This is the left side wall of a narrow countertop drinks machine. x runs right from the centre plane, y back from the base's front edge, z up from the counter.

- Stands over the base's deck at z 20. The lid rests on its top at z 489, y 93, with up to 4 N of weight and 5 N of key press.
- Frame flanges reach x −78.8. Their 2.7 mm pilot holes are at (y, z): (170, 31), (335, 31), (148, 253), (308, 292), (308, 466), (363, 36), (363, 255), (363, 466).
- Above z 277 and ahead of y 298 nothing braces it. A canister 137 mm wide, on the centre plane, slides out past it.
- Two cover catches clip into its front face at y 54, x −74.75, z 255.5 and 405.5. Stems are 1.9 × 17.7 mm, grip up to 1.5 mm.
- Must be earthed through its fixings. Hands, steam and cocoa reach it.
- 4,000 a year.

The hard part is the free-standing front, which has to be stiff without taking width from the canister. I use 1.21 mm galvanised sheet, cut by laser and folded on the brake, which needs no tool of its own.

The front edge folds inward to x −69.5 and then back to y 59.3. That makes a channel from bottom to top and still leaves about 1 mm beside the canister. A 7 mm flange along the top stiffens the upper edge and gives the lid a flat to rest on.

Two slots, 2.2 × 18 mm, take the catches, and the sheet is thin enough for their 1.5 mm grip. Eight 4 mm holes clear 3.5 mm tapping screws into the frame's pilots.

The open edges that hands meet are deburred and broken by 0.3 mm. Then the panel is powder-coated against steam, with the screw seats masked, so that bare metal carries the earth.

The part in CadQuery (millimetres):

```python
"""Left panel."""

import cadquery as cq

HALF = 80  # half the cabinet's width
DECK = 20  # top of the base
SIDE_TOP = 489
SIDE_FRONT, SIDE_RETURN = 54, 59.3
OPENING = 69.5  # half the gap between the side panels' front returns
WALL_Y = 138  # face of the recess wall
BULK_Y = 298  # face of the bulkhead
REAR = 373  # outside of the rear panel
SIDE_SHEET = 1.21
SIDE_REAR, SIDE_LIP = REAR - 1, 7  # a side panel's rear edge and top flange
CLEAR = 4
CATCH_X = 74.75
CATCH_Z = (255.5, 405.5)
CATCH_NOTCH = 18
CATCH_STEM = 1.9
SIDE_SCREWS = [(170, 31), (335, 31), (WALL_Y + 10, 253), (BULK_Y + 10, 292), (BULK_Y + 10, 466), (REAR - 10, 36), (REAR - 10, 255), (REAR - 10, 466)]  # y, z
BEND_RADIUS = 1  # inside of a bend

t, slot = SIDE_SHEET, CATCH_STEM / 2 + 0.15

# side wall with its front return
panel = (
    cq.Workplane("XY", origin=(0, 0, DECK))
    .polyline([
        (-OPENING, SIDE_RETURN),
        (-OPENING, SIDE_FRONT),
        (-HALF, SIDE_FRONT),
        (-HALF, SIDE_REAR),
        (-HALF + t, SIDE_REAR),
        (-HALF + t, SIDE_FRONT + t),
        (-OPENING - t, SIDE_FRONT + t),
        (-OPENING - t, SIDE_RETURN),
    ])
    .close()
    .extrude(SIDE_TOP - DECK)
    .edges("|Z")
    .filter(lambda e: abs(e.Center().y - SIDE_FRONT - t) < 0.01)
    .fillet(BEND_RADIUS)
    .edges("|Z and <Y")
    .fillet(BEND_RADIUS + t)
)

# room for the top flange
panel = panel.cut(
    cq.Workplane("XY")
    .box(HALF + 1 - OPENING, REAR - SIDE_RETURN - 1, 4, centered=False)
    .translate((-HALF - 1, SIDE_RETURN + 1, SIDE_TOP - 4))
)

# top flange
flange_length = SIDE_REAR - SIDE_RETURN - 3
flange = (
    cq.Workplane("XZ", origin=(0, SIDE_REAR, 0))
    .polyline([
        (-HALF, SIDE_TOP - 6),
        (-HALF, SIDE_TOP),
        (-HALF + SIDE_LIP, SIDE_TOP),
        (-HALF + SIDE_LIP, SIDE_TOP - t),
        (-HALF + t, SIDE_TOP - t),
        (-HALF + t, SIDE_TOP - 6),
    ])
    .close()
    .extrude(flange_length)
    .edges(cq.selectors.NearestToPointSelector((-HALF + t, SIDE_REAR - flange_length / 2, SIDE_TOP - t)))
    .fillet(BEND_RADIUS)
    .edges("|Y and <X and >Z")
    .fillet(BEND_RADIUS + t)
)
panel = panel.union(flange)

# catch notches in the front
for z in CATCH_Z:
    panel = panel.cut(
        cq.Workplane("XY")
        .box(2 * slot, 3.5, CATCH_NOTCH, centered=(True, False, True))
        .translate((-CATCH_X, SIDE_FRONT - 1, z))
    )

# screw holes
panel = panel.cut(
    cq.Workplane("YZ", origin=(-HALF, 0, 0))
    .pushPoints(SIDE_SCREWS)
    .circle(CLEAR / 2)
    .extrude(3, both=True)
)

result = panel
```
